- One of four upright walls in a steel stand between a robot arm and its carriage.
- Datum: the upper plate's middle; the lower plate's lies 16 mm further forward. This wall's centre lies 190 mm in front of the datum; another stands behind.
- Above: a 400 × 424 mm plate that carries the arm. Below: a 500 × 456 mm plate. The gap between them is 120 mm.
- Two cross walls, 367 mm long, butt against this wall's inner face near its ends.
- Hold-down bolts stand 444 mm apart across the stand, with 30 mm washers that a socket must reach.
- In a crash at the track's end the arm tips the stand along this wall with up to 6,000 N m.
- Both plates are milled outside once the stand is complete.
- 600 a year.

A plain rectangle is enough: 364 × 120 × 12.7 mm, laser-cut from S235 plate and welded in, with no holes and no bends. The plates are milled after welding, so this wall's cut edges need no machining.

The length leaves 18 mm of the upper plate free at each end for a weld bead. It also keeps the wall's ends 25 mm clear of the washers, so a socket fits over the bolts.

In a crash this wall takes half of the 6,000 N m. On 12.7 × 364² / 6 mm³ that is about 11 MPa, so strength doesn't set the thickness.

CAD program (FreeCAD, mm):

```python
"""Riser front. The origin is the middle of this wall's underside, not the upper plate's middle; Z points up and -Y to the front."""

import FreeCAD as App
import Part
from FreeCAD import Vector

BASE_Z = 600  # base face above the floor
FACING = 1.5
CARRIAGE_UNDER = 382.85
CARRIAGE_T = 38.1
DECK_T = 19.05
DECK_UNDER = CARRIAGE_UNDER + CARRIAGE_T
DECK_TOP = DECK_UNDER + DECK_T
RISER_TOP = (400, 424, 25.4)
RISER_FOOT = (500, 456, 19.05)
RISER_WALL, RISER_BOX = 12.7, (364, 392)
RISER_UNDER = DECK_TOP - FACING
RISER_FLOOR = RISER_UNDER + RISER_FOOT[2] - FACING
RISER_HIGH = BASE_Z + FACING - RISER_TOP[2] - RISER_FLOOR

length = RISER_BOX[0]

wall = Part.makeBox(length, RISER_WALL, RISER_HIGH, Vector(-length / 2, -RISER_WALL / 2, 0))

result = wall
Part.show(result)
```
